Under a robot's base plate, between its two drive wheels, hang the suspension pivot and the motor leads. They need a protective tray that also carries the wheel guards and a front door.

Datum: the plate's underside, midway between the wheels, above their axle. The plate has M4 threads 82 mm to either side, 94.2 mm ahead and behind. The hanging parts reach 50 mm down and 77 mm forward. The tray may reach 69 mm down; the floor is at 94. At its depth the motors start 98.5 mm out; the tyres, 140 mm across, start at 102.

Guards of 0.35 kg each slip over the tray, 166.4 mm apart inside, with screws 98 mm out, 16 and 49 mm down, front and rear. The door's screws are 80 mm out at the same heights. Leads leave rearward into a duct 112 wide and 33 deep. The pivot must be reached from the front. 300 a year, on dusty floors.

The tyres cover most of the sides, so this can be one strip of 1.9 mm DC01, folded up at front and rear. At least 11 mm stays open ahead of and behind each tyre, and some dust will get in there. Steel stands scraping on sills, and the piece needs no welding.

The floor lies 61 mm below the plate, which leaves 33 mm to the ground and about 9 mm under the lowest moving part. It is 190 wide, 3.5 mm clear of each motor. The walls are 166.4 apart outside, to fit in the guards, and 210 wide, so that they reach behind the guards' screws.

Four tabs, 16 wide, fold outward at the top and screw to the plate where a driver reaches them from below. The front wall has a 120 x 34 opening to the pivot, which the door covers. The rear wall is cut away 108 wide for the leads. Guard and door screws go into clinched M4 nuts in 5.4 mm holes.

CAD program (FreeCAD, mm):

```python
"""Belly tray. The origin lies on the ground, 94 mm below the plate's underside, midway between the wheels and under their axle; the front is toward -y.
Only BELLY_HOLES counts y from the robot's middle, 6 mm behind the axle."""

import math
import FreeCAD as App
import Part
from FreeCAD import Vector

T_PART = 1.9
T_GUARD = 2.28
CLEAR = {3: 3.4, 4: 4.5, 5: 5.5, 6: 6.6, 8: 9}  # ISO 273 medium clearance holes
CLINCH_HOLE = {3: 4.2, 4: 5.4, 5: 6.4, 6: 8.7}  # self-clinching nuts, wherever the sheet is thinner than the thread is wide
Z_BASE = 94
AXLE_Y = -6
GUARD_L = 171
Z_GUARD = 33
GUARD_SCREW_X, DOOR_SCREW_X, BELLY_SCREW_Z = 98, 80, (45, 78)
BELLY_L, BELLY_FLOOR, BELLY_WALL, Z_BELLY, Z_BELLY_RIM = GUARD_L - 2 * T_GUARD, 190, 210, Z_GUARD, 88
BELLY_TAB_X, BELLY_TAB, BELLY_TAB_HOLE, BELLY_OPENING = 82, (16, 19), 11, (120, 34)
TUNNEL_W, Z_TUNNEL = 112, 61
SIDES = (1, -1)


def grid(size, centre=(0, 0)):
    """The corners of a rectangle."""
    return [(centre[0] + i * size[0] / 2, centre[1] + j * size[1] / 2) for j in (-1, 1) for i in SIDES]


def mirrored(points):
    """A line that is symmetric about x = 0, from its half on the +x side."""
    return [(-x, y) for x, y in reversed(points)] + list(points)


def rounded(points, radii):
    """A face with a radius at each corner; 0 leaves it sharp, and the others are right angles."""
    corners = []
    for i, (p, r) in enumerate(zip(points, radii)):
        u = (points[i - 1] - p).normalize()
        v = (points[(i + 1) % len(points)] - p).normalize()
        corners.append((p + u * r, p + (u + v) * (r * (1 - math.sqrt(0.5))), p + v * r, r))
    edges = []
    for i, (start, middle, end, r) in enumerate(corners):
        edges.append(Part.LineSegment(corners[i - 1][2], start).toShape())
        if r:
            edges.append(Part.Arc(start, middle, end).toShape())
    return Part.Face(Part.Wire(edges))


def rounded_rectangle(width, height, r, z):
    """A rectangle in the XZ plane, centred at x = 0 and height z."""
    x, h = width / 2, height / 2
    return rounded([Vector(-x, 0, z - h), Vector(x, 0, z - h), Vector(x, 0, z + h), Vector(-x, 0, z + h)], [r] * 4)


def folded(points, t, r=None):
    """The section of a bent sheet, in the YZ plane: one face follows the points, the metal lies to their left, and bends have the inner radius r."""
    r = r or t
    near = [Vector(0, *p) for p in points]
    ways = [(b - a).normalize() for a, b in zip(near, near[1:])]
    lefts = [Vector(0, -w.z, w.y) for w in (ways[0], *ways, ways[-1])]
    far = [p + (a + b) * (t / (1 + a.dot(b))) for p, a, b in zip(near, lefts, lefts[1:])]
    turns = [a.cross(b).x > 0 for a, b in zip(ways, ways[1:])]
    near_r = [0] + [r + t if left else r for left in turns] + [0]
    far_r = [0] + [r if left else r + t for left in turns] + [0]
    return rounded(near + far[::-1], near_r + far_r[::-1])


BELLY_HOLES = grid((2 * BELLY_TAB_X, BELLY_L + 2 * BELLY_TAB_HOLE), (0, AXLE_Y))

half = BELLY_L / 2
section = folded(mirrored([(half, Z_BELLY), (half, Z_BASE - T_PART), (half + BELLY_TAB[1], Z_BASE - T_PART)]), T_PART)
tab_in, tab_out, wing = BELLY_TAB_X - BELLY_TAB[0] / 2, BELLY_TAB_X + BELLY_TAB[0] / 2, Z_BELLY + 3 * T_PART
tray = section.translated(Vector(-BELLY_WALL / 2, 0, 0)).extrude(Vector(BELLY_WALL, 0, 0))

outline = [Vector(x, -BELLY_L, z) for x, z in mirrored([
    (BELLY_FLOOR / 2, Z_BELLY), (BELLY_FLOOR / 2, wing), (BELLY_WALL / 2, wing), (BELLY_WALL / 2, Z_BELLY_RIM),
    (tab_out, Z_BELLY_RIM), (tab_out, Z_BASE), (tab_in, Z_BASE), (tab_in, Z_BELLY_RIM)])]
tray = tray.common(Part.Face(Part.makePolygon(outline + outline[:1])).extrude(Vector(0, 2 * BELLY_L, 0)))

# the way to the rockers' pivot
cuts = [rounded_rectangle(*BELLY_OPENING, 5, sum(BELLY_SCREW_Z) / 2).extrude(Vector(0, -BELLY_L, 0))]
# way into the tunnel
cuts.append(rounded_rectangle(TUNNEL_W - 2 * T_PART, 2 * (Z_BASE - Z_TUNNEL - T_PART), 4, Z_BASE).extrude(Vector(0, BELLY_L, 0)))
for s in SIDES:
    for z in BELLY_SCREW_Z:
        cuts.append(Part.makeCylinder(CLINCH_HOLE[4] / 2, 2 * BELLY_L, Vector(s * GUARD_SCREW_X, -BELLY_L, z), Vector(0, 1, 0)))
        cuts.append(Part.makeCylinder(CLINCH_HOLE[4] / 2, BELLY_L, Vector(s * DOOR_SCREW_X, 0, z), Vector(0, -1, 0)))
for x, y in BELLY_HOLES:
    cuts.append(Part.makeCylinder(CLEAR[4] / 2, 2 * Z_BASE, Vector(x, y - AXLE_Y, 0)))

result = tray.cut(cuts).removeSplitter()
Part.show(result)
```
